Outdoor connection head for a gas flowmeter, IP67, 3,000 a year. Datum: the head's axis and underside; 0 degrees points downstream.

- Neck cup: axis 12 mm downstream, rim 1.5 mm below the datum, 72 mm outside. Its bores are 56 mm to 8.2 mm deep, then 54 mm to 14 mm. Four M5 cone-point screws, 4.5 mm under the rim at 25 degrees and every 90. O-rings: 2 mm cord in the lower bore, 67 x 1.5 on the rim. A 40.3 mm wire coil lies inside.
- Cover: seats at 31 mm; 117 mm seal bore 8 mm high, 3 mm cord, then M115 x 1.5.
- Cover clamp: M4, radius 72, 180 degrees, at 31 mm.
- Board: 104 mm, cut off flat 16 mm upstream of the axis, where its terminal sits; underside at 20.5 mm; M4 at radius 46.5, at 0, 100 and 260 degrees.
- Earth saddles, 11 mm inside: M4 at radius 46.5, 180 degrees; and radius 72, 75 degrees, from below.
- Two M20 x 1.5 cable entries, upstream.

So many posts, bosses and lugs on a thin shell suit pressure die casting, and 3,000 a year carries the tool. A380 aluminium keeps the head light; powder coat protects it. The spigot, throat, threads and earth faces stay bare: a coat of 0.06 mm or more would jam the spigot in its cup and insulate the saddles.

- The bowl is 116 mm across with walls of about 4.4 mm and 1.5 degrees of draft inside. The throat, turned outside for the cover's thread and O-ring, narrows to about 2.2 mm.
- The spigot clears the cup by 0.05 mm a side. Its cone seats lie 0.2 mm higher than the screws, which so draw the head down. Its 44 mm bore holds the wire coil.
- O-ring grooves of 51 and 112.4 mm squeeze the cords by 25 and 23%. A 1.2 mm gap at the rim squeezes the outer ring by 20%.
- Four posts stand against the wall, with two small rests for the board.
- The earth lug and post nearly fill their saddles, so no wire slips past.
- The entries lie 72 mm apart in 26 mm bosses, each formed with a slide.
- Both lugs are cored out from below to avoid thick metal.

CAD program (CadQuery, mm):

```python
"""Housing."""

import cadquery as cq
from math import cos, radians, sin, tan

PITCH = 1.5
RELIEF_W, RELIEF_DEPTH = 3, 1.15  # run-out of the 1.5 threads
PLAY = 0.05  # a side, off each spigot
ADAPTER_R = 36
NECK_R = 27
REGISTER_R, REGISTER_DEPTH = 28, 8.2  # wide enough for the O-ring to pass the screw holes
NECK_SCREW_D = 5
NECK_SCREW_DROP = 4.5
NECK_SCREW_ANGLES = range(25, 360, 90)
PAD_R, PAD_H, SPIGOT_L, SPIGOT_BORE_R = 33.5, 1.5, 13.7, 22
RAIN_GAP = 1.2
NECK_GROOVE_R = 25.5
NECK_GROOVE_W = 2.8
NECK_RING_DROP = 11.2
CONE_PILOT = 1.5
CONE_DEPTH = 3
CONE_LIFT = 0.2
HEAD_OFFSET = 12
BOWL_R, BOWL_H, BOWL_CORNER, RIM_R, RIM_T = 58, 31, 4, 63, 3
ROOM_R, FLOOR_T, DRAFT = 53, 3.5, 1.5
COVER_THREAD_R, THROAT_H, SEAL_BORE_R, SEAL_LAND_H = 57.5, 20, 58.5, 8  # M115 x 1.5
COVER_GROOVE_R = 56.2
COVER_GROOVE_W = 4
ENTRY_Y, ENTRY_Z, ENTRY_FACE, BOSS_R, BOSS_L = 36, 14.5, 60, 13, 44
ENTRY_D, ENTRY_THREAD_L, ENTRY_L = 20, 12, 36  # cable entries M20 x 1.5, EN 60423
LUG_AT, LUG_H, LOCK_LUG_W = 72, 12, 13
EARTH_LUG_W, EARTH_POST_W, EARTH_ANGLE = 10.8, 10.2, 75  # both fill their saddles, so that no wire slips by
POST_AT, POST_W, POST_TOP, BOARD_ANGLES = 46.5, 8, 20.5, (0, 100, 260)
POST_ANGLES = (*BOARD_ANGLES, 180)
RESTS, REST_R = [(-12, -15), (-12, 15)], 2  # carry the board beside its terminal
SCREW_D = 4
SCREW_CORE = 3.3
TAP_DEPTH = 11.5
DRILL_DEPTH = 14
LEAN = tan(radians(DRAFT))


def polar(r, angle):
    return r * cos(radians(angle)), r * sin(radians(angle))


def section(*corners):
    """A closed outline through corners (u, v) or (u, v, radius)."""
    points = [corner[:2] for corner in corners]
    sketch = cq.Sketch().polygon([*points, points[0]])
    for u, v, radius in (corner for corner in corners if len(corner) == 3):
        sketch = sketch.reset().vertices(cq.selectors.NearestToPointSelector((u, v, 0))).fillet(radius)
    return sketch.reset()


def turned(outline, x=0, plane="XZ"):
    """An outline revolved about the upright axis through x."""
    return cq.Workplane(plane, origin=(x, 0, 0)).placeSketch(outline).revolve(360, (0, 0, 0), (0, 1, 0))


def band(r0, r1, z, width):
    """The section of a groove or ring, centred on z."""
    return section((r0, z - width / 2), (r1, z - width / 2), (r1, z + width / 2), (r0, z + width / 2))


def drafted_slot(r_middle, r_end, angle, width, top, depth, draft):
    """A radial slot that reaches down from its top, narrowing by its draft."""
    length = 2 * (abs(r_end - r_middle)) + width
    shrink = 2 * depth * tan(radians(draft))
    return (
        cq.Workplane("XY", origin=(*polar(r_middle, angle), top))
        .slot2D(length, width, angle)
        .workplane(offset=-depth)
        .slot2D(length - shrink, width - shrink, angle)
        .loft()
    )


def drafted_pin(r, length, draft, base, direction):
    """A round pin that starts with radius r at its base, narrowing by its draft."""
    end_r = r - length * tan(radians(draft))
    return cq.Workplane(obj=cq.Solid.makeCone(r, end_r, length, cq.Vector(*base), cq.Vector(*direction)))


THROAT_TOP = BOWL_H + THROAT_H
THROAT = [(COVER_THREAD_R - 1.1, THROAT_TOP), (COVER_THREAD_R, THROAT_TOP - 1.1), (COVER_THREAD_R, BOWL_H + SEAL_LAND_H),
          (SEAL_BORE_R - 2 * PLAY, BOWL_H + SEAL_LAND_H - 0.5), (SEAL_BORE_R - 2 * PLAY, BOWL_H)]
SPIGOT_END, REGISTER_END = -PAD_H - SPIGOT_L, -PAD_H - REGISTER_DEPTH + 0.2
SPIGOT = [(NECK_R - PLAY - 0.3, SPIGOT_END), (NECK_R - PLAY, SPIGOT_END + 0.3), (NECK_R - PLAY, REGISTER_END - 1),
          (REGISTER_R - PLAY, REGISTER_END), (REGISTER_R - PLAY, -PAD_H), (PAD_R, -PAD_H), (PAD_R, RAIN_GAP - PAD_H), (ADAPTER_R, RAIN_GAP - PAD_H)]
LUGS = ((180, LOCK_LUG_W), (EARTH_ANGLE, EARTH_LUG_W))


def housing_room():
    """The inside of the bowl, round the posts for the board and the shield clamp."""
    top = THROAT_TOP + 1
    room = turned(section((0, FLOOR_T), (ROOM_R, FLOOR_T), (ROOM_R + (top - FLOOR_T) * LEAN, top), (0, top)), plane="YZ")
    for angle in POST_ANGLES:
        room = room.cut(drafted_slot(ROOM_R, POST_AT, angle, POST_W, POST_TOP, POST_TOP, -2.5))
    for (x, y), r in [((-POST_AT, 0), EARTH_POST_W / 2), *((rest, REST_R) for rest in RESTS)]:
        room = room.cut(drafted_pin(r, POST_TOP, -2.5, (x, y, POST_TOP), (0, 0, -1)))
    room = room.faces("<Z").edges().fillet(1.5)
    bore = section((0, SPIGOT_END - 1), (SPIGOT_BORE_R, SPIGOT_END - 1), (SPIGOT_BORE_R + 0.8, FLOOR_T), (0, FLOOR_T))
    return room.union(turned(bore, HEAD_OFFSET))


def housing_outside():
    housing = turned(section((0, 0), (BOWL_R - 0.6, 0, BOWL_CORNER), (BOWL_R, BOWL_H - RIM_T - 3, 2), (RIM_R - 0.2, BOWL_H - RIM_T, 1.5),
                             (RIM_R, BOWL_H), *THROAT[::-1], (0, THROAT_TOP)))
    for y in (-ENTRY_Y, ENTRY_Y):
        housing = housing.union(drafted_pin(BOSS_R, BOSS_L, -1, (-ENTRY_FACE, y, ENTRY_Z), (1, 0, 0)))
    # only the seams between bosses and bowl are neither straight nor round
    housing = housing.edges("not(%LINE or %CIRCLE)").fillet(1.2)
    for angle, width in LUGS:
        housing = housing.union(drafted_slot(BOWL_R, LUG_AT, angle, width, BOWL_H, LUG_H, DRAFT))
    for angle, width in LUGS:  # the lugs are cored out from below
        core = (
            cq.Workplane("XY")
            .placeSketch(cq.Sketch().rect(8, width - 5).vertices().fillet(1.5).reset())
            .extrude(LUG_H - RIM_T, taper=4)
            .faces(">Z").edges().fillet(0.8)
            .translate((BOWL_R + 4.5, 0, BOWL_H - LUG_H))
            .rotate((0, 0, 0), (0, 0, 1), angle)
        )
        housing = housing.cut(core)
    return housing.union(turned(section((0, SPIGOT_END), *SPIGOT, (ADAPTER_R + 0.5, 0), (0, 0)), HEAD_OFFSET))


housing = housing_outside().cut(housing_room())
housing = housing.cut(turned(band(NECK_GROOVE_R, NECK_R, -PAD_H - NECK_RING_DROP, NECK_GROOVE_W), HEAD_OFFSET))

for angle in NECK_SCREW_ANGLES:
    x, y = polar(REGISTER_R - PLAY, angle)
    seat = cq.Plane(origin=(HEAD_OFFSET + x, y, CONE_LIFT - PAD_H - NECK_SCREW_DROP), xDir=(0, 0, -1), normal=(*polar(1, angle), 0))
    housing = housing.copyWorkplane(cq.Workplane(seat)).cskHole(CONE_PILOT, NECK_SCREW_D, 90, depth=CONE_DEPTH)

housing = housing.cut(turned(band(COVER_GROOVE_R, SEAL_BORE_R, BOWL_H + SEAL_LAND_H / 2, COVER_GROOVE_W)))
housing = housing.cut(turned(band(COVER_THREAD_R - RELIEF_DEPTH, SEAL_BORE_R, BOWL_H + SEAL_LAND_H + RELIEF_W / 2, RELIEF_W)))

for d, depth in ((ENTRY_D, ENTRY_THREAD_L), (ENTRY_D - PITCH, ENTRY_L)):
    housing = (
        housing.copyWorkplane(cq.Workplane("ZY", origin=(-ENTRY_FACE, 0, ENTRY_Z)))
        .pushPoints([(0, -ENTRY_Y), (0, ENTRY_Y)])
        .hole(d, depth)
    )

housing = (
    housing.copyWorkplane(cq.Workplane("XY", origin=(0, 0, BOWL_H)))
    .pushPoints([polar(LUG_AT, angle) for angle, _ in LUGS])
    .hole(SCREW_D, LUG_H)
)
for d, depth in ((SCREW_D, TAP_DEPTH), (SCREW_CORE, DRILL_DEPTH)):
    housing = (
        housing.copyWorkplane(cq.Workplane("XY", origin=(0, 0, POST_TOP)))
        .pushPoints([polar(POST_AT, angle) for angle in POST_ANGLES])
        .hole(d, depth)
    )

result = housing
```
